Eight service hatches lie in the load deck of an indoor transporter, above electrics and drives. Each needs a seal against dust, chips and drips.

- Hatch frame: opening 428 × 428 mm, corner radius 30 mm
- At the four hatches over the drive units the frame is two halves, with a deck rib 50 mm wide across the opening between them. The rib's top is flush with theirs; its edges are rounded to 8 mm and stand 1 mm clear of each half
- The lid stands on a steel rim 2 mm high, whose inside is 444 × 444 mm with a corner radius of 38 mm
- The seal lies between lid and frame, inside that rim
- Feet carrying 2.5 t may stand on the lid; the rim takes that load
- The lid is opened for service, and the seal must stay with it
- 240 a year

The rim sets a fixed gap of 2 mm, whatever stands on the lid. So the seal only has to fill that gap with some spring in it. Closed-cell foam 3 mm thick is squeezed by a third, which presses it on both faces without much force on the lid's screws. Closed cells don't soak up drips.

The ring is cut from sheet, 443 × 443 outside, half a millimetre inside the rim all round, so it drops in without buckling. Inside it matches the frame's 428 mm opening and its 30 mm corners. That leaves a band 7.5 wide, none of it hanging into the opening, where hands and tools would catch it.

It is glued to the lid and lifts off with it.

Over the drive units the ring alone doesn't seal. It crosses four grooves there, between the rib and the half frames, each 9 mm wide at the top and open below, and the foam can spring only 1 mm into them. So at assembly the grooves are filled with polyurethane sealant, from the opening to a few millimetres in under the edge of the deck plate, and struck off flush, as the lid's rim crosses them too. The sealant cures before the lid goes on, so that the foam doesn't stick to it, and it stays in the deck when the lid is lifted. The ring itself is the same at all eight hatches.

The model, in build123d:

```python
"""Hatch gasket. Closed-cell foam inside the lid's rim, squeezed by a third.

Over a drive unit, the grooves beside the deck rib are first filled flush with polyurethane sealant.
"""

from build123d import *

SEAM_GAP = 2
HATCH = 480
HATCH_LAP = 26
LID_RIM = 16
GASKET_T = 3
CUT = Mode.SUBTRACT


def oblong(size, radius=0, at=((0, 0),), z=0):
    """Rectangles about the given points, at height z."""
    with BuildSketch(Plane.XY.offset(z)) as sketch:
        with Locations(*at):
            RectangleRounded(*size[:2], radius) if radius else Rectangle(*size[:2])
    return sketch.sketch


HATCH_LID = [HATCH - 2 * SEAM_GAP] * 2
HATCH_OPENING = [HATCH - 2 * HATCH_LAP] * 2

with BuildPart() as gasket:
    extrude(oblong([size - 2 * LID_RIM - 1 for size in HATCH_LID], 37.5), amount=GASKET_T)
    extrude(oblong(HATCH_OPENING, 30), amount=GASKET_T, mode=CUT)

result = gasket.part
```
